Centre of a driven rear wheel on a battery robot of 370 kg.

- Shaft: 25 mm across and 55 long from its 30 mm shoulder, with a parallel key 8 x 7 x 40 and an M10 thread in the end for a bolt and washer.
- Tyre: rubber, 240 outside, bonded to a seat 190 across and 60 wide. Its middle plane lies 28 mm from the shoulder.
- Inboard, fixed bolt heads come within 11 mm of the shoulder.
- Load: 1.7 kN upright. An emergency stop puts 125 N m through the key.
- Indoor concrete floors, in plain view of the customer.
- 600 a year.

At 600 a year a sand-casting pattern is affordable and a die is not. A356 casts well and keeps the wheel light. The rim, the boss's ends and the bore are then turned, and the keyway is broached; web and spokes stay as cast.

The boss is 56 long, 1 mm more than the shaft, so the washer clamps the hub and not the shaft's end. Its 54 mm diameter leaves 10 to 11 mm of metal over the keyway.

The keyway is the most loaded place. 125 N m at 14 mm radius is 8.9 kN; on 32 x 3 mm of key flank that is 93 MPa. As cast, A356 yields at about 80 MPa, so the castings must be heat treated to T6, which gives at least 165 MPa. This should be tested.

An 8 mm web joins boss and rim, and five spokes, 12 mm thick, stand on both its sides as ribs. The rim is 7 to 8 mm thick under the tyre. Boss, spokes and rim taper away from the middle plane, so the pattern draws both ways. Fillets of 2 to 4 mm let the metal flow and spread the stress.

CAD program (CadQuery, mm):

```python
"""Wheel hub. z runs outward along the axle from the middle plane; the shaft's shoulder lies at z = -28."""

import cadquery as cq

LEAD = 0.5  # lead-in chamfer
RIM_D = 190
RIM_W = 60
HUB_D = 54
HUB_L = 56
SPOKES = 5
SPOKE_T = 12
HALF_SHAFT_D = 25


def both_sides(half):
    """An outline that is symmetric about y = 0."""
    return half + [(x, -y) for x, y in reversed(half)]


def spun(profile):
    """Revolves (radius, z) about z."""
    return cq.Workplane("XZ").polyline(profile).close().revolve(360, (0, 0), (0, 1))


def wheel_casting():
    """Rim, web, spokes and boss, drafted 2 degrees from the middle plane, before boring."""
    rim, inside, boss, w, l = RIM_D / 2, RIM_D / 2 - 8, HUB_D / 2, RIM_W / 2, HUB_L / 2
    web = 4
    half = [(0, l), (boss - 1, l), (boss, web), (inside, web), (inside + 1, w), (rim, w)]
    hub = (
        spun(both_sides(half))
        .edges("%CIRCLE")
        .edges(cq.selectors.BoxSelector((-1, -1, -web - 1), (1, 1, web + 1)))
        .fillet(4)
    )

    t, h = SPOKE_T / 2, HUB_L / 2 - 3
    spoke = (
        cq.Workplane("YZ", origin=(boss - 5, 0, 0))
        .polyline([(-t, 0), (1 - t, -h), (t - 1, -h), (t, 0), (t - 1, h), (1 - t, h)])
        .close()
        .extrude(inside - boss + 9)
        .edges("|X")
        .edges("<Z or >Z")
        .fillet(2)
    )
    for k in range(SPOKES):
        hub = hub.union(spoke.rotate((0, 0, 0), (0, 0, 1), 360 * k / SPOKES))

    def at_spoke_root(edge):
        """Straight along the web, round at the spoke's top and bottom, free curves between them."""
        z = abs(edge.Center().z)
        if edge.geomType() == "LINE":
            return abs(z - web) < 0.1
        if edge.geomType() == "CIRCLE":
            return abs(z - h) < 0.1
        return True

    return hub.edges().filter(at_spoke_root).fillet(2)


r, l = HALF_SHAFT_D / 2, HUB_L / 2
bore = spun(both_sides([(0, l), (r + LEAD, l), (r, l - LEAD)]))
keyway = cq.Workplane("XY").box(r + 3.3, 8, HUB_L, centered=(False, True, True))  # DIN 6885 keyway

result = wheel_casting().cut(bore).cut(keyway)
```
